A small chuck turns on a tilting steel cradle, and its spindle runs in this housing on two 10 x 26 x 8 mm angular-contact bearings, back to back, with a contact angle of 30 degrees. A ground ring, 14 mm outside, stands between their inner rings; it is picked in steps of 0.01 mm to the measured width of the housing's shoulder, so that the pair keeps its preload. Heights count from the top of the cradle's 5 mm plate, which has a 32 mm hole and four countersunk holes for M4 on a 44 mm circle, open from below: the chuck's back plate turns 9 mm above, and below turns a dished pulley, 35 mm inside, whose rim starts 7 mm down and whose floor is 13 mm down. The cut pushes with 100 N, 57 mm up; dust is dry, and 400 housings are made a year.

Between back plate and pulley there are 22 mm. The housing uses 20 of them, with 1 mm free at each end: two 8 mm bearing seats and a 4 mm shoulder. The bearing centres are then 12 mm apart. Back to back, the bearings carry the spindle where their contact lines meet its axis, 9 x tan 30° = 5.2 mm outside each centre, so 22.4 mm apart. The cut acts 47.8 mm above the upper of these points, so the lower bearing takes 100 x 47.8 / 22.4 = 213 N and the upper one 313 N. That is short for a chuck, but the room allows no more.

The shape is round throughout, so it is turned from 6061-T6 bar. The seats are bored from both ends, 0.015 mm under the bearings' outside diameter, for a press fit.

A 31.8 mm spigot centres it in the cradle's hole and goes down into the dished pulley, 1.6 mm clear all round. The 53 mm flange is 8 mm thick and tapped through for the four M4 screws.

The part in build123d (millimetres):

```python
"""Chuck housing; z = 0 is the cradle's tilt axis, 20 mm above the top of its plate."""

import math
from build123d import *

DOWN = (0, 0, -1)
UP = (0, 0, 1)
BELOW = (Align.CENTER, Align.CENTER, Align.MAX)
BEARINGS = {"688": (8, 16, 5, 10.6), "708": (8, 22, 7, 12.5), "7000": (10, 26, 8, 15.1), "6200": (10, 30, 9, 16.4)}  # bore, outside, width, inner ring
SEATS = {name: (outside - 0.015, width) for name, (_, outside, width, _) in BEARINGS.items()}  # N7: diameter, depth
LEAD_IN = 0.5
SHAFT_CLAMP = dict(bore=10, height=20, top=14, width=18, length=14, foot=42, foot_t=7, bolts=32, bolt=5, pinch=4, pinch_z=9)  # like an SK10
CRADLE_Z = -SHAFT_CLAMP["height"]
HOUSING_D = 53
HOUSING_H = 8
HOUSING_SPIGOT_D = 31.8
HOUSING_BOLTS = 44
HOUSING_WEB_D = 22
CHUCK_WEB = 4  # between the chuck's bearings
HOUSING_TOP = CRADLE_Z + HOUSING_H
HOUSING_BOTTOM = HOUSING_TOP - 2 * BEARINGS["7000"][2] - CHUCK_WEB


def at(point, way=UP, side=None):
    """A place at the point, with its z along way and its x along side."""
    return Plane(point, x_dir=side, z_dir=way).location


def ring_of(diameter, angles):
    return [(diameter / 2 * math.cos(math.radians(a)), diameter / 2 * math.sin(math.radians(a))) for a in angles]


def four_on(diameter):
    return ring_of(diameter, (45, 135, 225, 315))


def holes(points, way, d, depth, lead=0):
    """Holes into the face that looks along way, with a 45 degree lead-in."""
    with Locations(*[at(p, way) for p in points]):
        Cylinder(d / 2, depth, align=BELOW, mode=Mode.SUBTRACT)
        if lead:
            Cone(d / 2, d / 2 + lead, lead, align=BELOW, mode=Mode.SUBTRACT)


def turn(*profile, mode=Mode.ADD):
    """Revolves a half section of (radius, z) about Z."""
    with BuildSketch(Plane.XZ) as half:
        Polygon(*profile, align=None)
    revolve(half.sketch, Axis.Z, mode=mode)


HOUSING_TAPS = [(u, v, HOUSING_TOP) for u, v in four_on(HOUSING_BOLTS)]

spigot = HOUSING_SPIGOT_D / 2
with BuildPart() as piece:
    turn((HOUSING_WEB_D / 2, HOUSING_BOTTOM), (spigot - LEAD_IN, HOUSING_BOTTOM), (spigot, HOUSING_BOTTOM + LEAD_IN), (spigot, CRADLE_Z),
         (HOUSING_D / 2, CRADLE_Z), (HOUSING_D / 2, HOUSING_TOP), (HOUSING_WEB_D / 2, HOUSING_TOP))
    holes([(0, 0, HOUSING_TOP)], UP, *SEATS["7000"], LEAD_IN)
    holes([(0, 0, HOUSING_BOTTOM)], DOWN, *SEATS["7000"], LEAD_IN)
    holes(HOUSING_TAPS, UP, 4, HOUSING_H)

result = piece.part
```
